Where our conveyor's level part meets its 9.2 degree incline, the side wall on the loading side needs a piece that joins the two. It keeps 25 kg parcels in as they tip from the belt's level run onto its incline.

Datum: axis of the upper pulley. The level bed's top is 51 above it, and that bed starts 90 behind it. The incline's bed passes 164 below it and rises forward. The next walls begin 1,010 behind, and 700 forward along the slope from the point under the axis; both stand 610 above their beds. Each joint has a 5 mm bar welded to our sheet.

The sheet lies between the beds' sides and a 6 mm side plate. M10 carriage bolts join them, and their square necks reach 0.5 into our sheet: on the level at 170 and 935 behind, 28 and 70 below the bed; on the incline at 135 and 335 along the slope, 50 below, and at 595 and 644, 28 and 70 below. Three M6 guard screws in the side plate need room in our sheet: 403 ahead of the axis and 71 below it, 120 ahead and 112 below, and 113 ahead and 66 below. So does a lifting ring in a 22 hole, 290 ahead and 7 above. The pulley, with its shaft and hub, must stay free. 300 a year.

Two beds at different angles and heights have to share one wall, so I cut a single sheet to both. It is 2.5 mm S235, laser-cut and folded. It stops 5 short of each joint, for the welded bars.

The top runs straight from one neighbour's height to the other's, at about 4 degrees. It has an outward flange 41 wide with a 22 lip, which stiffens the free edge and turns no sharp edge to the parcels. The flange stops short at both ends, so that its sloping lip stays clear of the bars.

Below, the sheet is notched from 90 behind the axis to 98 ahead of it, up to 20 under the level bed. That clears the pulley's shaft and lets its hub fittings be drawn out sideways.

The bed bolts have square holes, turned to the slope on the incline. Larger round holes leave room for guard screws and a lifting ring in the side plate.

CAD program (FreeCAD, mm):

```python
"""Far hitch wall, in the machine's axes: X across from the belt's middle, Y toward the tail, Z up from the floor.

The brief's datum, the upper pulley's axis, lies at Y = 390, Z = 1168.2.
"""

import math
import FreeCAD as App
import Part
from FreeCAD import Vector

CLEAR = {4: 4.5, 5: 5.5, 6: 6.6, 8: 9, 10: 11, 12: 13.5, 16: 17.5}
SLOPE = 9.2
FOOT_HEIGHT = 1067  # bed top where the incline's length is counted from
ENTRY_HEIGHT = 1219
ENTRY_L = 2286
DRIVE_S = 305
HITCH_BED_Y, ENTRY_Y = 480, 1400  # where each level section starts, toward the tail
BED_X = 470
BED_D = 89
ROWS = (-28, -70)  # bolt rows in the bed's side
SPLICE_BOLTS = (56, 105)  # from a bed's end
ENTRY_BOLTS = (305, ENTRY_L / 2)
WALL_T = 2.5
WALL_H = 610
CAP_W, CAP_LIP = 41, 22  # top flange and its lip
BAR_T = 5
CHEEK_L = 380
STANCHION_BOLTS = CHEEK_L - ENTRY_BOLTS[0]
BELT_T = 5
PULLEY_R = 50.8
CLAMP_BOLTS = ((-60, -50), (-260, -50))
HITCH_BED_BOLTS = (80, ENTRY_Y - HITCH_BED_Y - STANCHION_BOLTS)
HITCH_TOE_S = -310
HITCH_NOTCH = 20
SLING_HOLES, SLING_D = ((100, 1175), (1600, 1080)), 22  # for hoist rings
HITCH_GUARD_AT = (340, 1015)
HITCH_GUARD_SCREWS = (706, 164)
HITCH_FILLER_SCREW_S, HITCH_FILLER_SCREWS = -268, 46
X_AXIS = Vector(1, 0, 0)
INCLINE = App.Placement(
    Vector(0, 0, FOOT_HEIGHT),
    App.Rotation(X_AXIS, -SLOPE) * App.Rotation(Vector(0, 0, 1), 180),
)


def on_incline(s, n):
    """The machine's y and z of a point s up the incline and n above its bed."""
    point = INCLINE.multVec(Vector(0, s, n))
    return point.y, point.z


def rounded(points, radii):
    """A polygon with a radius for each corner, 0 for a sharp one."""
    corners = []
    for k, (p, r) in enumerate(zip(points, radii)):
        a = (points[k - 1] - p).normalize()
        b = (points[(k + 1) % len(points)] - p).normalize()
        half = a.getAngle(b) / 2
        setback = r / math.tan(half)
        middle = p + (a + b).normalize() * (r / math.sin(half) - r)
        corners.append((p + a * setback, middle, p + b * setback))
    edges = []
    for k, (start, middle, end) in enumerate(corners):
        if radii[k]:
            edges.append(Part.Arc(start, middle, end).toShape())
        edges.append(Part.LineSegment(end, corners[(k + 1) % len(corners)][0]).toShape())
    return Part.Face(Part.Wire(edges))


def holes(points, d):
    """Cutters for round holes."""
    return [Part.makeCylinder(d / 2, WALL_T, Vector(BED_X, y, z), X_AXIS) for y, z in points]


def square_holes(points, angle=0):
    """For the necks of carriage bolts."""
    h = CLEAR[10] / 2
    cutters = []
    for y, z in points:
        corners = [Vector(BED_X, y + u, z + v) for u, v in ((-h, -h), (h, -h), (h, h), (-h, h))]
        neck = rounded(corners, [1] * 4).extrude(Vector(WALL_T, 0, 0))
        cutters.append(neck.rotated(Vector(BED_X, y, z), X_AXIS, angle))
    return cutters


def pairs(places):
    return [(y, z) for y in places for z in ROWS]


def grid(centre, du, dv):
    return [(centre[0] + u, centre[1] + v) for u in sorted({-du / 2, du / 2}) for v in sorted({-dv / 2, dv / 2})]


PIVOT_BOLTS = pairs(DRIVE_S - d for d in SPLICE_BOLTS)
HITCH_BOLTS = [(HITCH_BED_Y + y, ENTRY_HEIGHT + z) for y, z in pairs(HITCH_BED_BOLTS)]
HITCH_GUARD_HOLES = grid(HITCH_GUARD_AT, *HITCH_GUARD_SCREWS)
HITCH_FILLER_EYES = grid((HITCH_FILLER_SCREW_S, 0), 0, HITCH_FILLER_SCREWS)
HITCH_FILLER_HOLES = [on_incline(s, PULLEY_R + BELT_T + n) for s, n in HITCH_FILLER_EYES]

s, y1 = DRIVE_S - BAR_T, ENTRY_Y - BAR_T
front, toe = on_incline(s, WALL_H - 3 * WALL_T), on_incline(HITCH_TOE_S, -BED_D)
skirt, notch = ENTRY_HEIGHT - BED_D, ENTRY_HEIGHT - HITCH_NOTCH
top = [front, (y1, ENTRY_HEIGHT + WALL_H - 3 * WALL_T)]
bottom = [(y1, skirt), (HITCH_BED_Y, skirt), (HITCH_BED_Y, notch), (toe[0], notch), toe, on_incline(s, -BED_D)]
corners = [Vector(BED_X, y, z) for y, z in top + bottom]
sheet = Part.Face(Part.makePolygon(corners + corners[:1])).extrude(Vector(WALL_T, 0, 0))

# top flange, drawn level and then tilted to the wall's top line
x0, x1 = BED_X, BED_X + CAP_W
section = [
    (x1, -CAP_LIP), (x1, 0), (x0, 0), (x0, -CAP_LIP),
    (x0 + WALL_T, -CAP_LIP), (x0 + WALL_T, -WALL_T), (x1 - WALL_T, -WALL_T), (x1 - WALL_T, -CAP_LIP),
]
radii = [0, 2 * WALL_T, 2 * WALL_T, 0, 0, WALL_T, WALL_T, 0]
a, b = [Vector(0, y, z + 3 * WALL_T) for y, z in top]
length = (b - a).Length
way = (b - a).normalize()
relief = math.ceil(CAP_LIP * abs(way.z / way.y)) + 4  # a sloping flange stops short of its neighbours
cap = rounded([Vector(x, 0, z) for x, z in section], radii).extrude(Vector(0, length - 2 * relief, 0))
cap.Placement = App.Placement(a + way * relief, App.Rotation(X_AXIS, math.degrees(math.atan2(way.z, way.y))))
sheet = sheet.fuse(cap).removeSplitter()

cutters = square_holes(HITCH_BOLTS)
cutters += square_holes([on_incline(*p) for p in (*PIVOT_BOLTS, *CLAMP_BOLTS)], -SLOPE)
cutters += holes([HITCH_GUARD_HOLES[1]], CLEAR[10])
cutters += holes(HITCH_FILLER_HOLES, CLEAR[8])
cutters += holes(SLING_HOLES[:1], SLING_D + 2)

result = sheet.cut(cutters)
Part.show(result)
```
